- Job: the cross member at each end of a greenhouse robot's welded frame. Positions are from the cart's centre line.
- Two side rails, 30 mm wide and 30 mm high, butt on its inner face at ±340 mm. Tops and bottoms are level.
- Guide roller posts, 28 mm in diameter, stand underneath at ±385 mm.
- M5 screws come from above at ±359 mm on both members, and at 0 on the front one only.
- Worst load: 1,200 N down from a mast in a hard stop, shared by two strips at ±82 mm. A kerb can also push a roller sideways with 300 N, 84 mm below the member's axis.
- Room: ±450 mm.
- Damp air and wash water.
- 60 a year.

The rails set the height at 30 mm, so a stock square tube of 30 x 30 x 2 mm in S235 fits without packing and welds readily to its neighbours. It is sawn to 810 mm. That carries it 6 mm past the edge of each roller post, which leaves a ledge for the weld.

The screws need thread, and a 2 mm wall holds too little. Three 7 mm holes in the top wall therefore take M5 rivet nuts, fitted after coating. The bottom wall stays whole. On the rear member no screw uses the middle hole, and left open it would let wash water into bare steel with no drain; a 7 mm plastic plug must shut it there in place of the nut.

The middle hole is the weakest place. Half the mast load acts 258 mm from a rail: 600 N x 0.258 m = 155 N m. With the hole taken out, the section modulus is about 1,570 mm³, so the stress is 99 MPa against a yield of 235 MPa. The push on a roller adds 25 N m near the end, which is minor.

Powder coat protects the outside. The open ends are left square for stock plugs.

The model, in build123d:

```python
"""End tube."""

from functools import cache
from build123d import *

BEARER_X = 350
BEARER_END_X = BEARER_X + 9
TUBE = 30
TUBE_WALL = 2
TUBE_R = 3
RIVET_NUT_D = 7
GUIDE_X = 385
CUT = Mode.SUBTRACT
TOP = (Align.CENTER, Align.CENTER, Align.MAX)


def span(size, middle=0):
    return middle - size / 2, middle + size / 2


def level(z):
    return Plane.XY.offset(z)


def holes(places, diameter, depth, mode=CUT):
    """Round holes that start at each place and run against its z."""
    with Locations(*places):
        Cylinder(diameter / 2, depth, align=TOP, mode=mode)


def on(plane, points, flip=False):
    return [plane.location * Pos(*p) * Rot(180 * flip, 0, 0) for p in points]


def outline(plane, points, radius=0):
    """A sketch through corner points, all corners rounded alike."""
    if sum(a[0] * b[1] - a[1] * b[0] for a, b in zip(points, [*points[1:], points[0]])) < 0:
        points = points[::-1]
    with BuildSketch(plane) as sketch:
        Polygon(*points, align=None)
        if radius:
            fillet(sketch.vertices(), radius)
    return sketch.sketch


def panel(plane, u, v, radius=0):
    return outline(plane, [(u[0], v[0]), (u[1], v[0]), (u[1], v[1]), (u[0], v[1])], radius)


def square_tube(plane, length):
    extrude(panel(plane, span(TUBE), span(TUBE), TUBE_R), length / 2, both=True)
    extrude(panel(plane, span(TUBE - 2 * TUBE_WALL), span(TUBE - 2 * TUBE_WALL), TUBE_R - TUBE_WALL), length / 2, both=True, mode=CUT)


@cache
def make_end_tube():
    with BuildPart() as part:
        square_tube(Plane.YZ, 2 * GUIDE_X + 40)
        holes(on(level(TUBE / 2), [(x, 0) for x in (-BEARER_END_X, 0, BEARER_END_X)]), RIVET_NUT_D, TUBE_WALL + 1)
    return part.part


result = make_end_tube()
```
